Please design the arm that holds a small air press over a conveyor. Datum: deck level under the press axis, x right, y rearward, z up.

An upright stands to the right and in front. Its rear face is y = -43, from x = 44 to 90, and its top is z = 280. M4 screws come through it from the front at (x, z) = (50, 273), (50, 245), (67, 260) and (83, 260).

The press is a bought slide, 35 mm wide, centred on x = 0. Its back is the plane y = 15, it reaches forward to y = -15, and its body runs from z = 232 to 282. It takes M4 screws from behind at x = ±13, z = 246 and 268.

The press pushes down with up to 121 N at x = 0, y = 0, once every 8 s. Indoors; twenty a year.

The slide is fixed from behind and the upright stands in front, so the arm must pass round the slide's right side. In plan it is an L: a solid leg 46 mm wide runs back from the upright, and a 12 mm wall turns left behind the slide to x = -19.5.

Both are 41 mm high, from z = 239 to 280. The press reaction bends the wall where it leaves the leg: 121 N x 44 mm = 5.3 N m on a 12 x 41 mm section, or 1.6 MPa. The load also lies 21 mm in front of the wall's middle, and the twist adds about as much in shear. A 10 mm radius eases that inner corner.

Aluminium, milled from one block, avoids a joint between leg and wall that could slip under repeated pressing. The slide's four screws have counterbores in the rear face. The leg's front face has four blind M4 threads, 8 mm deep. The part is left bare, as aluminium needs no coating indoors.

The model, in FreeCAD:

```python
"""Press arm."""

import math
import FreeCAD as App
import Part
from FreeCAD import Vector

REAR = Vector(0, 1, 0)
# M4 screws
D = 4
PITCH = 0.7
CLEARANCE = 4.5
COUNTERBORE = 7.8
SUNK = D + 0.5
DRILL_POINT = math.tan(math.radians(20))  # height of a 140 degree point over its radius

SLIDE_WIDTH = 35
SLIDE_MOUNT_X = SLIDE_WIDTH / 2 - D - 0.5
SLIDE_MOUNT_Z = (-22.5, -44.5)
TRACK_IN = 33
SIDE_T = 10
TRACK_OUT = TRACK_IN + SIDE_T
PLATE_T = 12
MID_UPRIGHT_X, MID_TOP, ARM_Z, ARM_Y = (44, 90), 280, 239, 15
PRESS_FACE = 223.5
GRIP = PLATE_T - SUNK
LENGTH = 14
THREAD = math.ceil(2 * (LENGTH - GRIP + 1.5 * PITCH)) / 2

ARM_BOLTS = [Vector(x, -TRACK_OUT, z) for x, z in ((50, 273), (50, 245), (67, 260), (83, 260))]
PRESS_BOLTS = [Vector(x, ARM_Y, PRESS_FACE - z) for x in (-SLIDE_MOUNT_X, SLIDE_MOUNT_X) for z in SLIDE_MOUNT_Z]


def prism(points, span):
    """Extrudes an outline of (x, y) corners along Z."""
    corners = [Vector(x, y, span[0]) for x, y in points]
    face = Part.Face(Part.makePolygon(corners + corners[:1]))
    return face.extrude(Vector(0, 0, span[1] - span[0]))


def round_corner(shape, x, y, radius):
    """Rounds the upright edge at (x, y)."""
    middle = Vector(x, y, (ARM_Z + MID_TOP) / 2)
    return shape.makeFillet(radius, [e for e in shape.Edges if e.CenterOfMass.distanceToPoint(middle) < 0.01])


def drill(shape, spots):
    """Clearance holes, with their counterbores."""
    for spot in spots:
        shape = shape.cut(Part.makeCylinder(CLEARANCE / 2, PLATE_T, spot, REAR))
        shape = shape.cut(Part.makeCylinder(COUNTERBORE / 2, SUNK, spot + REAR * GRIP, REAR))
    return shape


def tap(shape, spots):
    """Tapped holes; a blind one is drilled deeper than its thread."""
    core, floor = (D - PITCH) / 2, THREAD + math.ceil(4 * PITCH) / 2
    for spot in spots:
        shape = shape.cut(Part.makeCylinder(D / 2, THREAD, spot, REAR))
        shape = shape.cut(Part.makeCylinder(core, floor, spot, REAR))
        shape = shape.cut(Part.makeCone(core, 0, core * DRILL_POINT, spot + REAR * floor, REAR))
    return shape


(x0, x1), left = MID_UPRIGHT_X, -SLIDE_WIDTH / 2 - 2
part = prism([(x0, -TRACK_OUT), (x1, -TRACK_OUT), (x1, ARM_Y + PLATE_T), (left, ARM_Y + PLATE_T), (left, ARM_Y), (x0, ARM_Y)], (ARM_Z, MID_TOP))
part = round_corner(part, x1, ARM_Y + PLATE_T, 3)
part = round_corner(part, x0, ARM_Y, 10)
part = drill(part, PRESS_BOLTS)
part = tap(part, ARM_BOLTS)

result = part
Part.show(result)
```
